- Front half of the housing on top of a ball launcher's column. It faces the player and covers the controller board.
- Datum: column's top, on its axis; x toward the player, y across, z up.
- Frame: upright face at x 45, reaching y ±138 at z 253. Screws come from behind, 4.2 mm tapping, at (y, z) = (±105, 108) and (±32, 188).
- Board with its leads: y ±70, z 68 to 156, out to x 77. It gives off heat.
- Rear housing half: meets at x 0.
- Column: 60 mm, entering from below up to z 0.
- Two head supports leave through the top at y ±108. Each needs an opening 58 mm wide from z 256 up.
- Stray balls strike it: 2.7 g at up to 30 m/s, 1.2 J.
- A badge goes on the front.
- 2,000 a year.

This is the face of the machine and has to take stray balls, so it is an ABS moulding with 3 mm walls, painted. ABS is tough enough for 1.2 J blows and takes paint well.

The shell swells from a neck 82 mm wide at the column to 318 mm at the top, and is up to 96 mm deep. That passes the frame's corners at y ±138 and leaves room in front of the board. Its sides lean in toward the player and everything opens to the rear, so it draws off the core along x without slides. The openings for the head supports run out to the seam for the same reason.

Four long bosses reach back to the frame's face at x 45 and take the screws, so no fastener shows in front. A rib closes the neck round the column. Nine upright slots low in the front let cool air in below the board. The badge has a seat 0.6 mm deep. A shallow V-shaped recess runs up the front.

The model, in FreeCAD:

```python
"""Shield front."""

import math

import FreeCAD as App
import Part
from FreeCAD import Vector

WALL = 3  # large shells
RIB_DRAFT = 0.6
FRAME_T = 5
PILOT = {2.9: 2.3, 4.2: 3.3}  # core hole for each tapping screw
LABEL_DEPTH = 0.6
COLUMN_D = 60
SHIELD = [(-40, 41, 41, 2.6, 41, 27), (-28, 41, 41, 2.6, 41, 27), (-21, 43, 43, 2.6, 42, 27), (-16, 51, 50, 2.6, 44, 26), (-11, 63, 59, 2.7, 47, 24), (-3, 79, 70, 2.8, 51, 22), (11, 97, 83, 2.9, 54, 19), (32, 111, 91, 3, 55, 16), (71, 129, 96, 3.1, 55, 14), (118, 142, 94, 3.4, 55, 13), (172, 152, 88, 3.9, 55, 12), (226, 158, 78, 4.6, 55, 12), (290, 159, 63, 5.2, 55, 12)]  # z, half width, front depth, fullness, rear depth, rear corner
SHIELD_CROWN = 280
SHIELD_EAVES = 266
SHIELD_ROOF_SLOPE = 0.02
SHIELD_ROUND = 7
VEE = [(78, 300, 56), (73, 268, 62), (68, 225, 74), (56, 167, 86), (40, 120, 93), (26, 93, 95), (14, 81, 96), (0, 77, 96)]  # y, z and x of the recess's edge
VEE_DEPTH, VEE_SLOPE = 6, 0.45
BADGE = [(0, 222), (14, 216), (29, 217), (27, 185), (17, 162), (0, 149)]
NOTCH_HALF, NOTCH_LOW = 29, 256
SHIELD_VENTS, SHIELD_VENT_PITCH, SHIELD_VENT_Z, SHIELD_VENT = 9, 7, 14, (2.5, 19)
SHIELD_SCREWS = [(y * side, z) for y, z in ((105, 108), (32, 188)) for side in (-1, 1)]
FRAME_X = 40
FRAME_FRONT = FRAME_X + FRAME_T
PAN_Y = 108
X, Y, Z = Vector(1, 0, 0), Vector(0, 1, 0), Vector(0, 0, 1)


def sin(angle):
    return math.sin(math.radians(angle))


def cos(angle):
    return math.cos(math.radians(angle))


def tan(angle):
    return math.tan(math.radians(angle))


def rod(base, d, length, way=Z):
    return Part.makeCylinder(d / 2, length, base, way)


def peg(base, d, length, way=Z, draft=RIB_DRAFT):
    """A drafted boss or core pin, d across at its base."""
    return Part.makeCone(d / 2, d / 2 - length * tan(draft), length, base, way)


def block(x0, x1, y0, y1, z0, z1):
    return Part.makeBox(abs(x1 - x0), abs(y1 - y0), abs(z1 - z0), Vector(min(x0, x1), min(y0, y1), min(z0, z1)))


def rib(base, length, width, height, way=Z, along=X, draft=RIB_DRAFT):
    """A drafted rib, length by width at its base."""
    across = way.cross(along)
    outlines = []
    for rise in (0, height):
        loss = 2 * rise * tan(draft)
        c, u, v = base + way * rise, along * ((length - loss) / 2), across * ((width - loss) / 2)
        outlines.append(Part.makePolygon([c - u - v, c + u - v, c + u + v, c - u + v, c - u - v]))
    return Part.makeLoft(outlines, True, True)


def spline(points):
    curve = Part.BSplineCurve()
    curve.interpolate(points)
    return curve.toShape()


def clamped_spline(points, start, end):
    """A cubic spline with a knot at each point, one apart, and the given end derivatives."""
    n = len(points) - 1
    factors, ways = [0], [start]
    for k in range(1, n):
        factors.append(1 / (4 - factors[-1]))
        ways.append(((points[k + 1] - points[k - 1]) * 3 - ways[-1]) * factors[-1])
    ways.append(end)
    for k in range(n - 1, 0, -1):
        ways[k] = ways[k] - ways[k + 1] * factors[k]
    poles = [points[0], points[0] + start * (1 / 3)]
    for k in range(1, n):
        poles.append((points[k] + ways[k] * (1 / 3)) * 2 - (points[k + 1] - ways[k + 1] * (1 / 3)))
    poles += [points[n] - end * (1 / 3), points[n]]
    curve = Part.BSplineCurve()
    curve.buildFromPolesMultsKnots(poles, [4] + [1] * (n - 1) + [4], [float(k) for k in range(n + 1)], False, 3)
    return curve.toShape()


def closed_arch(z, half, high, fullness, draft=0, steps=20):
    """Half a superellipse at height z, closed along x = -1; its ends lean in by the draft."""
    lean, turns = abs(high) * tan(draft), [k * 180 / 400 for k in range(401)]
    rise = [abs(sin(t)) ** (2 / fullness) if 0 < t < 180 else 0 for t in turns]
    fine = [Vector(high * r - 1, -(half - lean * r) * math.copysign(abs(cos(t)) ** (2 / fullness), cos(t)), z) for t, r in zip(turns, rise)]
    run = [0]
    for a, b in zip(fine, fine[1:]):
        run.append(run[-1] + (b - a).Length)
    points = [fine[0]]
    for k in range(1, steps):
        s = run[-1] * k / steps
        i = max(j for j, r in enumerate(run) if r <= s)
        points.append(fine[i] + (fine[i + 1] - fine[i]) * ((s - run[i]) / (run[i + 1] - run[i])))
    points.append(fine[-1])
    start, end = [Vector(way * high, lean, 0).normalize() * (run[-1] / steps) for way in (1, -1)]
    return Part.Wire([clamped_spline(points, start, end), Part.makeLine(points[-1], points[0])])


def even(rows, count):
    """Rows at even steps, on curves that pass through the given ones and never overshoot them."""
    steps = [math.hypot(b[0] - a[0], max(abs(v - u) for u, v in zip(a[1:], b[1:]))) for a, b in zip(rows, rows[1:])]
    rates = [[(v - u) / h for u, v in zip(a, b)] for a, b, h in zip(rows, rows[1:], steps)]
    slopes = [rates[0], *([2 * p * q / (p + q) if p * q > 0 else 0 for p, q in zip(a, b)] for a, b in zip(rates, rates[1:])), rates[-1]]
    out = []
    for i in range(count):
        s, k = i * sum(steps) / (count - 1), 0
        while k < len(steps) - 1 and s > steps[k]:
            s, k = s - steps[k], k + 1
        t, h = s / steps[k], steps[k]
        out.append([(1 + 2 * t) * (1 - t) ** 2 * a + t * (1 - t) ** 2 * h * p + t * t * (3 - 2 * t) * b + t * t * (t - 1) * h * q for a, b, p, q in zip(rows[k], rows[k + 1], slopes[k], slopes[k + 1])])
    return out


def inside(rows, wall, signs):
    """The rows of the room behind a wall; signs says which way each size moves."""
    near = [(rows[max(k - 1, 0)], rows[min(k + 1, len(rows) - 1)]) for k in range(len(rows))]
    return [[v + sign * wall * math.hypot(1, (b[i] - a[i]) / (b[0] - a[0])) for i, (v, sign) in enumerate(zip(row, signs))] for row, (a, b) in zip(rows, near)]


def shield_roof(wall):
    """All that lies under the arched top, which falls away from the seam."""
    half = SHIELD[-1][1] + 10
    left, right = [Vector(-2, y, SHIELD_EAVES - 1.5 - wall) for y in (-half, half)]
    top = Part.Arc(left, Vector(-2, 0, SHIELD_CROWN - wall), right).toShape()
    sides = Part.makePolygon([right, Vector(-2, half, -60), Vector(-2, -half, -60), left])
    face = Part.Face(Part.Wire([top] + sides.Edges))
    return face.extrude(Vector(1, 0, -SHIELD_ROOF_SLOPE).normalize() * 120)


def shield_rows(wall):
    rows = inside(even(SHIELD, 48), wall, (0, -1, -1, 0, -1, -1))
    return [[rows[0][0] - 6, *rows[0][1:]]] + rows


def vee(grow):
    """The V-shaped recess, with sloping sides."""
    edge = [(-y, z, x) for y, z, x in VEE[:-1]] + VEE[::-1]
    outlines = []
    for x in (45, 105):
        points = []
        for k, (y, z, skin) in enumerate(edge):
            before, after = edge[max(k - 1, 0)], edge[min(k + 1, len(edge) - 1)]
            out = Vector(0, after[1] - before[1], before[0] - after[0]).normalize()
            points.append(Vector(x, y, z) + out * (grow + (x - skin) * VEE_SLOPE))
        outlines.append(Part.Wire([spline(points), Part.makeLine(points[-1], points[0])]))
    return Part.makeLoft(outlines, True, True)


def eaves(body):
    """The edge round the top, all but the seam."""
    return [e for e in body.Edges if abs(e.CenterOfMass.x) > 5 and min(v.Z for v in e.Vertexes) > NOTCH_LOW]


def front_body(wall):
    arches = [closed_arch(z, half, depth + 1, n, 1.5) for z, half, depth, n, _, _ in shield_rows(wall)]
    skin = Part.makeLoft(arches, True, False, False, 8)
    body = skin.common(shield_roof(wall))
    body = body.makeFillet(SHIELD_ROUND - wall, eaves(body))
    return body.cut(vee(wall).cut(skin.translated(Vector(-VEE_DEPTH, 0, 0))))


def notches():
    """Openings for the pan supports."""
    return [rib(Vector(-2, y, NOTCH_LOW + 20), 2 * NOTCH_HALF, 40, 100, X, Y, -RIB_DRAFT) for y in (-PAN_Y, PAN_Y)]


def neck_rib(body):
    """Closes the neck round the column."""
    plate = rib(Vector(0, 0, SHIELD[0][0] + 4), 100, 2, 45, X, Y, -RIB_DRAFT).common(body).Solids[0]
    return plate.cut(rod(Vector(0, 0, -50), COLUMN_D + 1, 30))


def badge_seat(body):
    right = [BADGE[:3], BADGE[2:]]
    left = [[(-y, z) for y, z in row[::-1]] for row in right[::-1]]
    outline = Part.Wire([spline([Vector(60, y, z) for y, z in row]) for row in right + left])
    return Part.Face(outline).extrude(X * 45).cut(body.translated(Vector(-LABEL_DEPTH, 0, 0)))


def shield_vents():
    vents = []
    r = SHIELD_VENT[0] / 2
    low, high = SHIELD_VENT_Z - SHIELD_VENT[1] / 2, SHIELD_VENT_Z + SHIELD_VENT[1] / 2
    for k in range(SHIELD_VENTS):
        y = (k - (SHIELD_VENTS - 1) / 2) * SHIELD_VENT_PITCH
        a, b = Vector(55, y - r, low + r), Vector(55, y + r, low + r)
        c, d = Vector(55, y + r, high - r), Vector(55, y - r, high - r)
        slot = Part.Wire([
            Part.Arc(a, Vector(55, y, low), b).toShape(),
            Part.makeLine(b, c),
            Part.Arc(c, Vector(55, y, high), d).toShape(),
            Part.makeLine(d, a),
        ])
        vents.append(Part.Face(slot).extrude(X * 45))
    return vents


outer = front_body(0)
middle = front_body(WALL / 2)

front = outer.cut(badge_seat(outer))
front = front.cut(front_body(WALL))
front = front.fuse(neck_rib(middle))
for y, z in SHIELD_SCREWS:
    base = Vector(FRAME_FRONT, y, z)
    front = front.fuse(peg(base, 8.4, 60, X, -RIB_DRAFT).common(middle))
    front = front.cut(peg(base, PILOT[4.2] + 0.1, 30, X, 0.5))
front = front.common(block(0, 120, -200, 200, SHIELD[0][0], 300))
for tool in notches() + shield_vents():
    front = front.cut(tool)

result = front.removeSplitter()
Part.show(result)
```
